Under a lantern's dome, one part must hold the battery's top, cover the high-voltage joints and carry the lamp board. Heights are from the main board's upper face; x and y from the axis.

- Battery: 18.6 mm across, top 5 down, with a 14 x 5 mm foam pad on it. It comes up through a 23.4 mm hole in the board; its leads pass a slot 8 mm wide, out to y = 15.5. Hung upside down, it pulls with 1.8 N at most.
- 700 V joints at (±24, 0), about 1 mm high. Low-voltage sockets at y = 26, where leads enter 1.8 up.
- Fixing points: 2.2 x 9.5 screws at (±32, 0), through the 1.6 mm board into posts.
- Lamp board: 45 mm across, 1.6 thick, two such screws at (±5.5, 0), leads and plug at y = 15 to 19.
- Dome inside: radius 38.7 at 2.4 up, 45.8 high at the centre.

V-0. The battery is changed with a screwdriver. 100,000 a year.

Because it covers live joints, the lid is polycarbonate V-0. It is white, so that light thrown back by the dome isn't lost. A two-plate mould parts it at its rim.

The lid guards the joints only while it is on. It must come off before the battery can be unplugged, and bare 700 V joints, perhaps live, would then lie near the fingers. The main board's designer is therefore asked for a cap of epoxy resin 2 mm high over each joint with its wire end, put on after soldering, which stays on the board. The lid leaves about 6 mm there. Its screw bosses begin at x = ±28, so the caps must end by x = ±27. Without them the lantern must not be made.

A cup goes down through the board's hole and 5.6 mm over the battery, with about 0.2 mm of play round it. Its floor leaves 3.4 mm for the 5 mm foam, which is therefore squeezed and takes up differences in length. The battery's weight goes through the lid's two screws to the posts, and the board doesn't carry it. A notch in the cup lets the leads out.

The top is 2 mm thick. Its flat middle, 46 mm across and 8.4 mm up, takes the lamp board; from there it slopes down to a rim 74.6 mm across. Two ribs at y = ±9 stiffen it and keep slack leads away from the 700 V joints.

The screws' heads sit in deep recesses on 2 mm seats, which leaves 5.9 mm of thread in the posts.

The part in FreeCAD (millimetres):

```python
"""Lid. Holds the cell's top in a cup, covers the high-voltage joints and carries the LED board.

z = 0 is the lantern's base; the main board's upper face is at MAIN_TOP, z = 97.6.
"""

import math

import FreeCAD as App
import Part
from FreeCAD import Vector

DRAFT = 0.6
COLLAR_Z = 102.6
LID_R, LID_FLAT_R, LID_Z, LID_T, LID_RIB_Y = 37.3, 23, 106, 2, 9
CUP_BORE, CUP_R, CUP_Z = 9.5, 11.2, 87
BOARD_T = 1.6
MAIN_Z = 96
MAIN_TOP = MAIN_Z + BOARD_T
POST_R, POST_D, LED_SCREW_R = 32, 4.5, 5.5
PILLAR_D = 7
SCREW_L = 9.5
PILOT_D = 1.9
CLEAR_D = 2.4
PILOT_L = SCREW_L - BOARD_T + 0.6
HEAD_ROOM_D = 4.8
SEAT_T = 2
LAMP_PADS = [(0, 19.2), (0, 15.2)]
LID_SCREWS, LED_SCREWS = [[(side * r, 0) for side in (1, -1)] for r in (POST_R, LED_SCREW_R)]


def polygon(*points):
    """A flat face from its corners."""
    corners = [Vector(*p) for p in points]
    return Part.Face(Part.makePolygon(corners + corners[:1]))


def turned(*outline):
    """A body of revolution about the axis from its (r, z) outline."""
    return polygon(*[(r, 0, z) for r, z in outline]).revolve(Vector(0, 0, 0), Vector(0, 0, 1), 360)


def from_top(places, d, depth, taper):
    """Drafted round pegs that go down from the lid's top."""
    end_r = d / 2 - depth * math.tan(math.radians(taper))
    return [Part.makeCone(d / 2, end_r, depth, Vector(x, y, LID_Z), Vector(0, 0, -1)) for x, y in places]


under = LID_Z - LID_T
room = turned((CUP_R, MAIN_TOP), (LID_R - LID_T + 0.1, MAIN_TOP), (LID_R - LID_T, COLLAR_Z - 1.6), (LID_FLAT_R - 0.2, under), (CUP_R + 0.1, under))

# they stiffen it, and part the leads from the high-voltage side
rib_h = LID_Z - MAIN_TOP
low = 1.3 / 2
high = low + rib_h * math.tan(math.radians(DRAFT))
ribs = [
    polygon(
        (-LID_R, y - low, MAIN_TOP),
        (-LID_R, y + low, MAIN_TOP),
        (-LID_R, y + high, LID_Z),
        (-LID_R, y - high, LID_Z),
    ).extrude(Vector(2 * LID_R, 0, 0))
    for y in (-LID_RIB_Y, LID_RIB_Y)
]
pillar_r = PILLAR_D / 2 + 0.4
pillars = [
    Part.makeCone(pillar_r, pillar_r + high - low, rib_h, Vector(x, y, MAIN_TOP))
    for x, y in LID_SCREWS
]
clearance = [Part.makeCylinder(CLEAR_D / 2, SEAT_T, Vector(x, y, MAIN_TOP)) for x, y in LID_SCREWS]

# for the cell's lead
notch_top = MAIN_Z - 1
notch_half = 5 / 2 - (notch_top - CUP_Z) * math.tan(math.radians(2))
notch_y = CUP_BORE - 5 / 2
notch = polygon(
    (-5 / 2, notch_y, CUP_Z),
    (5 / 2, notch_y, CUP_Z),
    (notch_half, notch_y, notch_top),
    (-notch_half, notch_y, notch_top),
).extrude(Vector(0, 5, 0))

# for the LED board's lead and plug
window_y = (LAMP_PADS[0][1] + LAMP_PADS[1][1]) / 2
window = Part.makeBox(5, 7, LID_T, Vector(-5 / 2, window_y - 7 / 2, under))
upright = [e for e in window.Edges if abs(e.Vertexes[0].Z - e.Vertexes[1].Z) > LID_T / 2]
window = window.makeFillet(1, upright)

lid = turned(
    (0, MAIN_Z), (CUP_BORE - 0.05, MAIN_Z), (CUP_BORE + 0.05, CUP_Z + 1), (CUP_BORE + 0.6, CUP_Z), (CUP_R - 0.15, CUP_Z), (CUP_R, MAIN_TOP),
    (LID_R, MAIN_TOP), (LID_R - 0.1, COLLAR_Z), (LID_FLAT_R, LID_Z), (CUP_BORE, LID_Z), (CUP_BORE - 0.1, MAIN_Z + LID_T), (0, MAIN_Z + LID_T),
)
lid = lid.cut(room.cut(ribs + pillars))
lid = lid.fuse(from_top(LED_SCREWS, POST_D, LID_Z - MAIN_Z - LID_T, -DRAFT))
lid = lid.cut(from_top(LED_SCREWS, PILOT_D, PILOT_L, DRAFT))
lid = lid.cut(from_top(LID_SCREWS, HEAD_ROOM_D, LID_Z - MAIN_TOP - SEAT_T, DRAFT))
lid = lid.cut(clearance)
lid = lid.cut(notch)
lid = lid.cut(window)

result = lid.removeSplitter()
Part.show(result)
```
